Self-sealing helium couplings need a rear end that closes the valve body, backs its spring and takes the pipe. Datum: the body's back face, z into the body.

- Body: thread 20 × 1 mm, 7.5 deep, then a relief of 20.3 mm to z = 9.5, and a cone down to a smooth bore of 18 mm from z = 11.
- The opening valve poppet must stop at z = 14.
- Valve spring: 12 mm outside, 1.2 mm wire, its rear end at z = 2.
- An O-ring of 15.5 × 1.5 mm seals in the smooth bore.
- Pipe: copper, 12.7 mm, brazed 10 deep from behind, before the body is screwed on.
- Helium at up to 2.8 MPa; the gas way should be at least 8 mm.
- A spanner must hold it.
- 3,600 a year.

Everything lies on one axis and a spanner has to grip it, so I turn it from 24 mm hexagon brass. Brass cuts cleanly and brazes well to copper.

The hexagon is 13 mm long and holds the pipe's socket, 12.8 mm wide and 10 deep. In front stand 8 mm of thread with a relief at the shoulder, then a smooth nose of 17.9 mm that ends at z = 14 and stops the poppet.

The O-ring's groove has a floor of 15.6 mm. In the 18 mm bore that leaves 1.2 mm for a 1.5 mm cord, a squeeze of 20%. The seal lies ahead of the thread, so the thread needn't be tight.

The spring drops into a pocket 12.5 mm wide and 12 deep, and rests on the ledge round the 8.5 mm gas way. Between pocket and groove 1.5 mm of wall remains, which sees only about 11 MPa.

CAD program (CadQuery, mm):

```python
"""Gas coupling tail."""

import math
import cadquery as cq

LEAD = 0.5  # lead-in of the tube socket
THREAD_RELIEF = 2
SEAL_GROOVE = (2, 1.2)
TAIL_PITCH = 1

socket, deep = 12.8, 10  # 1/2 in
chamber, plug = 18, 6
tail_thread, screwed, tail_flats, tail = 20, 8, 24, 13
way, pocket, pocket_deep = 8.5, 12.5, 12

nose = screwed + plug
seal_middle = nose - SEAL_GROOVE[0]  # from the spigot's shoulder to its O-ring


def turned(points):
    """A profile of (radius, z) points, revolved about z."""
    return cq.Workplane("XZ").polyline(points).close().revolve(360, (0, 0), (0, 1))


def hex_bar(flats, z0, z1):
    """Hexagon bar, chamfered at 30 degrees at both ends."""
    land, corner = flats / 2 - 0.25, 0.6 * flats
    drop = (corner - land) * math.tan(math.radians(30))
    bar = (
        cq.Workplane("XY", origin=(0, 0, z0))
        .polygon(6, flats / math.cos(math.radians(30)))
        .extrude(z1 - z0)
    )
    return bar.intersect(
        turned([(0, z0), (land, z0), (corner, z0 + drop), (corner, z1 - drop), (land, z1), (0, z1)])
    )


def sealed_spigot():
    """A thread and, ahead of it, a nose with an O-ring's groove, standing on z = 0."""
    core, bevel = tail_thread / 2 - 0.75 * TAIL_PITCH, 0.6 * TAIL_PITCH
    r, floor = chamber / 2 - 0.05, chamber / 2 - SEAL_GROOVE[1]
    low, high = seal_middle - SEAL_GROOVE[0] / 2, seal_middle + SEAL_GROOVE[0] / 2
    return turned([
        (0, 0),
        # thread, with its relief and chamfer
        (core, 0),
        (core, THREAD_RELIEF),
        (tail_thread / 2, THREAD_RELIEF),
        (tail_thread / 2, screwed - bevel),
        (tail_thread / 2 - bevel, screwed),
        # nose, with its groove
        (r, screwed),
        (r, low),
        (floor, low),
        (floor, high),
        (r, high),
        (r, nose - 0.3),
        (r - 0.3, nose),
        (0, nose),
    ])


# tube socket, with its lead-in
tube_socket = turned([
    (0, -tail),
    (socket / 2 + LEAD, -tail),
    (socket / 2, -tail + LEAD),
    (socket / 2, deep - tail),
    (0, deep - tail),
])

result = (
    hex_bar(tail_flats, -tail, 0)
    .union(sealed_spigot())
    .cut(tube_socket)
    .faces(">Z")
    .workplane(origin=(0, 0, nose))
    .cboreHole(way, pocket, pocket_deep)
)
```
